We need a cover for the foam-filled pod on each side of an underwater pool cleaner; one shape must serve both sides.

Datum: floor below the cleaner's middle, x outward, y fore and aft, z up.
- Two hollow posts end at x 180, y ±30, z 165. A 3.5 mm thread-forming screw comes up through each and stands 10.6 past its top.
- The housing's upper edge is an arc: z 166 at y 0, z 148.6 at y ±150.
- The hull's wall stands at x 164, leaning in 0.6° above z 94.
- Each end meets a wheel well: a cone about the axle line y ±164, z 86, radius 103 at x 164, opening outward at 13°.
- The outside continues the pod's side (x 198 at z 168) and rounds in to the hull at about z 190, falling 6 to 7 toward y ±88.

The foam lifts with about 2 N. Air and water must pass. Sun and chlorine. 40,000 a year.

The load is slight, so sun and fit decide. I mould it in ASA, which keeps its colour outdoors, as a shell open below, 2.4 mm thick at its lower edge and about 2.0 round the bend.

Its lower edge follows the housing's arc with 0.1 mm of gap, so the joint reads as a line. Toward the hull's wall and the wheel wells I leave 0.3 mm, as those edges must drop in together.

Two 7 mm bosses stand on the posts. Their pilots are 14 deep for 10.6 of screw, so the tip never bottoms, and no screw shows from outside.

Air leaves through three 13 × 2.6 slots near each end and one 48 long beside the hull. All are cut straight along z, like the bosses, so the mould needs no slide. Its front and rear halves mirror each other, so a half turn fits it to the other side and one tool makes both.

The three slots at each end lie at y ±74, ±81 and ±88. If they lay 6 mm farther out, the last would break about 0.3 mm through the edge beside the wheel well and leave a pointed tongue. Here about 2.8 mm of plastic is left at that edge, seen from above.

CAD program (CadQuery, mm):

```python
"""Shoulder trim."""

from math import radians, tan
import cadquery as cq

WALL, THIN, SLIGHT = 3, 2.4, 0.6
BOSS = 7
PILOT = 2.8
HULL = 164
SEAM = 94
POD, POD_END, POD_CROWN, POD_STATIONS = 199, 88, 3, (-130, -65, 0, 65, 130)
CREASE, CREASE_DROP, SHOULDER, SHOULDER_DROP = 168, 6, 189.5, 7
WELL_R, WELL_FLARE = 100, 13
TRIM_POSTS = [(180, y) for y in (-30, 30)]
TRIM_POST_TOP = 165
TRIM_VENTS = [(185, y) for y in (74, 81, 88)]  # 6 farther out, the last would cut the edge beside the wheel well
AXLE_Y, AXLE_Z = 164, 86
SIDES = (-1, 1)
FAR = 400


def lean(height, angle):
    return height * tan(radians(angle))


def both_sides(half):
    """The corners of an outline and of their mirror image in x."""
    return [*half, *[(-x, y) for x, y in reversed(half)]]


def slots(places, length, width, turn=0):
    return cq.Workplane(origin=(0, 0, 160)).pushPoints(places).slot2D(length, width, turn).extrude(40)


def pegs(places, d, start, end, draft):
    """Round bosses or holes from start up to end, d across at start, narrowing by draft."""
    length = end - start
    peg = cq.Solid.makeCone(d / 2, d / 2 - lean(length, draft), length)
    return cq.Workplane(origin=(0, 0, start)).pushPoints(places).eachpoint(lambda loc: peg.moved(loc), True)


def between_walls(inset, way):
    """The room between the hull's side walls, which lean in above (way 1) or below (way -1) the seam."""
    corners = both_sides([(HULL - inset, SEAM), (HULL - inset - lean(200, SLIGHT), SEAM + way * 200)])
    return cq.Workplane("XZ").polyline(corners).close().extrude(FAR, both=True)


def wheel_wells(inset=0.0):
    """The flared rooms of the two right wheels."""
    flare = lambda x: (x, WELL_R + inset + lean(x - HULL, WELL_FLARE))
    return (
        cq.Workplane("XY", origin=(0, AXLE_Y, AXLE_Z))
        .polyline([(HULL - 10, 0), flare(HULL - 10), flare(POD + 60), (POD + 60, 0)])
        .close()
        .revolve(360, (0, 0, 0), (1, 0, 0))
        .mirror("XZ", union=True)
    )


def pod_side(y, z, inset):
    """Half the width over the pods. Their wall is thickest at the seam, as it is drafted both ways."""
    height = abs(z - SEAM)
    return POD - POD_CROWN * (y / POD_END) ** 2 - lean(height, SLIGHT) - inset * (1.6 - height / 120)


def shoulder(inset=0.0):
    """The right pod above the seam, rounding in to the crown."""
    sections, inner, foot = [], HULL - 8, SEAM - 1
    for y in POD_STATIONS:
        fall = (y / POD_END) ** 2
        bend = CREASE - CREASE_DROP * fall
        a = cq.Vector(pod_side(y, SEAM, inset), y, foot)
        b = cq.Vector(pod_side(y, bend, inset), y, bend)
        c = cq.Vector(inner, y, SHOULDER + 1 - SHOULDER_DROP * fall - inset)
        d = cq.Vector(inner, y, foot)
        sections.append(
            cq.Wire.assembleEdges(
                [
                    cq.Edge.makeLine(a, b),
                    cq.Edge.makeSpline([b, c], [cq.Vector(-0.25, 0, 1), cq.Vector(-1, 0, 0.2)]),
                    cq.Edge.makeLine(c, d),
                    cq.Edge.makeLine(d, a),
                ]
            )
        )
    return cq.Workplane(obj=cq.Solid.makeLoft(sections))


def trim_zone(lift=0.0):
    """All that lies above the arched lower edge of the right shoulder trim."""
    edge = lambda y: (y, CREASE - 2 + lift - CREASE_DROP * (y / POD_END) ** 2)
    return (
        cq.Workplane("YZ", origin=(HULL - 30, 0, 0))
        .moveTo(*edge(-150))
        .threePointArc(edge(0), edge(150))
        .lineTo(150, 220)
        .lineTo(-150, 220)
        .close()
        .extrude(100)
    )


room = shoulder(THIN).cut(pegs(TRIM_POSTS, BOSS, TRIM_POST_TOP, SHOULDER, -SLIGHT))

trim = (
    shoulder()
    .cut(room)
    .intersect(trim_zone(0.1))
    .cut(wheel_wells(WALL + 0.3))
    .cut(between_walls(-0.3, 1))
    .union(pegs(TRIM_POSTS, BOSS, TRIM_POST_TOP, TRIM_POST_TOP + 3, -SLIGHT))
    .cut(pegs(TRIM_POSTS, PILOT, TRIM_POST_TOP, TRIM_POST_TOP + 14, SLIGHT))
)
for s in SIDES:
    trim = trim.cut(slots([(x, s * y) for x, y in TRIM_VENTS], 13, 2.6, -s * 15))
trim = trim.cut(slots([(HULL + 5, 0)], 48, 2.6, 90))

result = trim
```
